An emergency stop button has to sit beside each end of a conveyor, facing up, where a palm can hit it. Design what holds it; 600 a year.

The conveyor's rail is 25 mm wide, with a T-slot for M8 slot nuts along the middle of its flat underside. Measure outward from that slot's line. A bowed cover on the rail reaches 18 mm out. The button's case is 68 mm square and 50 mm high, with two M5 threads 40 mm apart in its bottom, on a line across the rail. Leave at least 20 mm between cover and case for the hand, and end within 130 mm of the slot's line.

The button works at 40 N, but allow for 300 N from someone leaning on it. It must not feel springy.

Since the case can stand level with the rail's underside, a flat shelf does the job without a bend. It is laser-cut from 4 mm S235, 68 mm wide like the case and 124 mm long, with 6 mm corners, then zinc plated.

The case's middle is 77.5 mm from the slot's line, which leaves 25 mm for the hand. Two 5.5 mm holes take its screws from below. Two 9 mm holes, 36 mm apart along the slot, stop the shelf from turning.

A 300 N push acts 77.5 mm outside the bolts: 23.3 N m on the 50 mm of width left beside their holes, or 174 MPa, below the yield strength of 235. The shelf gives about 0.7 mm there. It pries on the rail's inner edge, 12.5 mm from the bolts, which puts about 1.1 kN on each M8.

CAD program (OpenSCAD, mm):

```openscad
// Stop hanger.
// A shelf under the conveyor's rail; its origin is below the rail's slot, on the shelf's underside, and y points outward.

$fn = 96;

FRAME_W = 460;
RAIL_W = 25;
RAIL_Y = FRAME_W / 2 - RAIL_W;
SLOT_Y = RAIL_Y + RAIL_W / 2;
HANGER_T = 4;
STOP_BOLT_DX = 18;
STOP_Y = 295;
STOP_CASE = 68;
STOP_CORNER = 6;
STOP_SCREW_DY = 20;
CLEAR_M5 = 5.5;
CLEAR_M8 = 9;

module rounded_rectangle(size, r) {
    offset(r = r)
        translate([r, r])
            square([size.x - 2 * r, size.y - 2 * r]);
}

module stop_hanger() {
    linear_extrude(height = HANGER_T)
        difference() {
            translate([-STOP_CASE / 2, RAIL_Y - SLOT_Y])
                rounded_rectangle([STOP_CASE, STOP_Y + STOP_CASE / 2 - RAIL_Y], STOP_CORNER);
            for (x = [-STOP_BOLT_DX, STOP_BOLT_DX])
                translate([x, 0])
                    circle(d = CLEAR_M8);
            for (dy = [-STOP_SCREW_DY, STOP_SCREW_DY])
                translate([0, STOP_Y - SLOT_Y + dy])
                    circle(d = CLEAR_M5);
        }
}

stop_hanger();
```
